We need the rotating table that carries a 1.2 kg camera turret on top of a robot's mast. It pans 150 degrees each way, outdoors.

Zero is the lower face of the bearing's inner ring; up is positive.

- Crossed roller bearing, 25 mm bore, from 0 to 8 mm. The inner ring must be held both ways.
- Lip seal for a 30 mm shaft, from 9 to 13 mm. Its carrier, 58 mm in diameter, ends at 13.
- Servo horn's face at -3.5 mm. On it stands a driving block 20 × 10 × 4 mm with 3 mm corner radii and screw heads up to +2.2. It must pass torque only, up to 4 N m, though the servo may sit slightly off centre. The servo's own screws have 0.2 mm of play each way, and can be reached from below with the table in place.
- The turret's foot needs four M4 threads at ±15 and ±30 mm.
- A 4 mm stop pin hangs down at 34 mm radius, into a slot in the fixed lid, whose top is at 11.5 mm.

A knock puts 100 N on the turret, 85 mm above the bearing. Twenty a year.

Bearing, seal and turret share one axis, so I turn the spindle from one aluminium bar. Journal, groove and seal land are cut in one chucking.

The journal is 24.98 mm in diameter. The inner ring sits between the 30 mm seal land above and a circlip below, so a knock's 100 × 85 = 8.5 N m goes into the bearing and not into the servo. The circlip has 0.1 mm of play in its groove, so retaining compound also bonds the ring to the journal.

The table is 78 mm across and 6 mm thick, from 13.5 to 19.5 mm. It clears the seal's carrier by 0.5 mm. The turret's M4 threads go right through it, and a reamed hole at 34 mm radius holds the stop pin.

The driving block enters a milled pocket 20.6 × 10.04 mm. The tight width keeps backlash small, and the 0.6 mm of play lengthwise lets the block slide if the servo sits off centre that way. Crossways there is only 0.02 mm each side, and panning turns any offset that way too. So the servo's screws stay slack until the table has been turned from stop to stop and the block has centred the servo; only then are they tightened. The pocket is 6 mm deep, to clear the screw heads. It leaves 1.4 mm of wall at the circlip groove, the spindle's thinnest place.

The part in CadQuery (millimetres):

```python
"""Pan spindle. The brief's zero, the lower face of the bearing's inner ring, lies at z = 70.5 here."""

import cadquery as cq

LEAD = 0.5
TIGHT = 0.02
CROSSED = (25, 41, 8, 32.7)  # crossed roller bearing: bore, outside, width, rollers' circle
CLIP25 = (23.9, 1.2, 4.4, 3)
NECK_H = 27
PAN_FLOOR = 4
PAN_H = 79
LID_DEEP = 11.5
LID_FLOOR = 3
TABLE_D, TABLE_TOP, TABLE_T = 78, 90, 6
DOG_L = 20
DOG_W = 10
DOG_R = 3
DOG_PLAY = (0.6, 0.04)
DOG_POCKET = 6
PAN_SEAL = (30, 37, 4)
RUN_GAP = 0.5
STOP_PIN = 4
PAN_STOP_R = 34
SERVO_SIZE = (46.5, 28.5, 34)
HORN_T = 2
TILT_FOOT_SCREWS = (30, 60)

PAN_SERVO_Z = NECK_H + PAN_FLOOR
HORN_Z = PAN_SERVO_Z + SERVO_SIZE[2] + HORN_T
CROSSED_Z = PAN_H - LID_DEEP + LID_FLOOR
CLAMP_Z, TABLE_Z = CROSSED_Z + CROSSED[2], TABLE_TOP - TABLE_T


def dog_pocket(z):
    return (
        cq.Workplane("XY", origin=(0, 0, z))
        .rect(DOG_L + DOG_PLAY[0], DOG_W + DOG_PLAY[1])
        .extrude(DOG_POCKET)
        .edges("|Z")
        .fillet(DOG_R)
    )


def pan_spindle_section():
    r, end, land = (CROSSED[0] - TIGHT) / 2, HORN_Z + RUN_GAP, PAN_SEAL[0] / 2
    clip, table = CLIP25[0] / 2, TABLE_D / 2
    return cq.Workplane("XZ").polyline([
        (0, end),
        (r - LEAD, end), (r, end + LEAD),
        (r, CROSSED_Z - 1.3), (clip, CROSSED_Z - 1.3), (clip, CROSSED_Z), (r, CROSSED_Z),
        (r, CLAMP_Z), (land - LEAD, CLAMP_Z), (land, CLAMP_Z + LEAD),
        (land, TABLE_Z), (table - LEAD, TABLE_Z), (table, TABLE_Z + LEAD),
        (table, TABLE_TOP - LEAD), (table - LEAD, TABLE_TOP),
        (0, TABLE_TOP),
    ]).close()


spindle = (
    pan_spindle_section()
    .revolve(360, (0, 0, 0), (0, 1, 0))
    .cut(dog_pocket(HORN_Z + RUN_GAP))
    .faces(">Z")
    .workplane(origin=(0, 0, TABLE_TOP))
    .rarray(*TILT_FOOT_SCREWS, 2, 2)
    .hole(4, TABLE_T)  # M4
    .pushPoints([(0, PAN_STOP_R)])
    .hole(STOP_PIN, TABLE_T)
)

result = spindle
```
